Each of two arms on a cart swings on a fixed bearing block, so 50 carts need 100 blocks a year. Measure from the upright pivot axis and the block's top. Two bushes, 23 mm outside and 10 mm long, with flanges 30 × 1.5 mm, seat on the top and on a face 24 mm down. Below the lower one lie a bonded brake ring of 38.8 mm and a turning washer of 38 mm. The arm's hub turns 1.5 mm above the top; its groove, 5.6 mm wide and 7 mm deep at 18.5 mm radius, reaches 109° each way from the column side and must end the swing at 90°. A plate 35 mm behind the axis has a groove 34.2 mm high and two M8 screws, 12 mm to each side and 13 mm down, entering 15 mm. The worst moment is 88 N m at the axis and 95 N m at the plate.

Bush seat, stop and outline must agree with one another, so they are cut from 6061 in one set-up from above. The block is then tumbled and powder-coated. The bore, the bushes' 30 mm seats, the recess, the threads, the rear face and the 2 mm that enter the plate's groove are masked: 0.1 mm of powder on each face would keep the bushes out and fill the groove's 0.2 mm of play.

It is 46 mm wide and 34 mm high, to fit the plate's groove. A 23 mm bore takes both bushes. From below, a recess 39 mm wide and 10 mm deep houses the brake ring and leaves a 3.5 mm wall. Across the bore, the upper 24 mm keep 23 mm of metal: 6 × 88,000/(23 × 24²) = 40 MPa, or 41 MPa with the bore's chamfers taken off.

The bushes have a radius under their flanges, which needs a chamfer of about 1.5 mm at each end of the bore. A plain lead-in of 0.5 mm is 1 mm too small, and on it or on a sharp edge the flanges would not lie flat. Both ends are therefore chamfered 1.5 mm; that leaves each flange a seat 2 mm wide.

The stop is left standing from the solid, 5 mm wide and 8 mm high. It enters the hub's groove by 6.5 mm, and its 20° to each side use up what the groove has beyond 90°.

The M8 threads are 17 mm deep. They sit 21 mm above the lower edge, so each screw is pulled with 95/(2 × 0.021) = 2.3 kN.

The part in OpenSCAD (millimetres):

```openscad
// Lug.

$fn = 96;

PITCH = 1.25; // M8
LEAD_IN = 1.5; // clears the radius under the bushes' flanges
COLUMN_X = 90;
FACE = COLUMN_X / 2;
HUB_D = 46;
SOCKET_H = 34;
RECESS_D = 39;
RECESS_TOP = 24;
BUSH_D = 23;
STOP_R = 18.5;
STOP_W = 5;
STOP_ARC = 20;
STOP_H = 8;
BEHIND = 0;
SWING_X = -90;
PLATE_T = 12;
PLATE_GROOVE = 2;
LUG_SCREW = [12, -13];
LUG_NECK = -SWING_X - FACE - PLATE_T + PLATE_GROOVE;
eps = 0.01;

function tap_drill(size) = round(10 * (size - PITCH + 0.001)) / 10;

function polar(r, a) = r * [cos(a), sin(a)];

// Blind threads, drilled three pitches deeper.
module tapped(size, depth) {
    translate([0, 0, -eps]) {
        cylinder(d = size, h = depth + eps);
        cylinder(d = tap_drill(size), h = depth + 3 * PITCH + eps);
    }
}

module arc_slot(middle, each_way, width) {
    rotate(middle)
        polygon(concat(
            [for (i = [0:20]) polar(STOP_R + width / 2, each_way * (i / 10 - 1))],
            [for (t = [7.5:7.5:172.5]) polar(STOP_R, each_way) + polar(width / 2, each_way + t)],
            [for (i = [0:20]) polar(STOP_R - width / 2, each_way * (1 - i / 10))],
            [for (t = [7.5:7.5:172.5]) polar(STOP_R, -each_way) + polar(width / 2, 180 - each_way + t)]
        ));
}

// The lower half of an upright joint: bush seat and recess for the friction stack.
module socket(height) {
    r = BUSH_D / 2;
    rotate_extrude()
        polygon([
            [0, -height - eps],
            [RECESS_D / 2, -height - eps],
            [RECESS_D / 2, -RECESS_TOP],
            [r + LEAD_IN, -RECESS_TOP],
            [r, -RECESS_TOP + LEAD_IN],
            [r, -LEAD_IN],
            [r + LEAD_IN + eps, eps],
            [0, eps]
        ]);
}

// The stop, which stands up from the solid.
module stop(stop_at = BEHIND) {
    translate([0, 0, -eps])
        linear_extrude(STOP_H + eps)
            arc_slot(stop_at, STOP_ARC, STOP_W);
}

// A hub's round, with an arm of that width out to x = reach.
module hub_plan(reach, width) {
    circle(d = HUB_D);
    translate([0, -width / 2])
        square([reach, width]);
}

difference() {
    union() {
        translate([0, 0, -SOCKET_H])
            linear_extrude(SOCKET_H)
                hub_plan(LUG_NECK, HUB_D);
        stop();
    }
    socket(SOCKET_H);
    for (side = [-1, 1])
        translate([LUG_NECK, side * LUG_SCREW[0], LUG_SCREW[1]])
            rotate([0, -90, 0])
                tapped(8, 17);
}
```
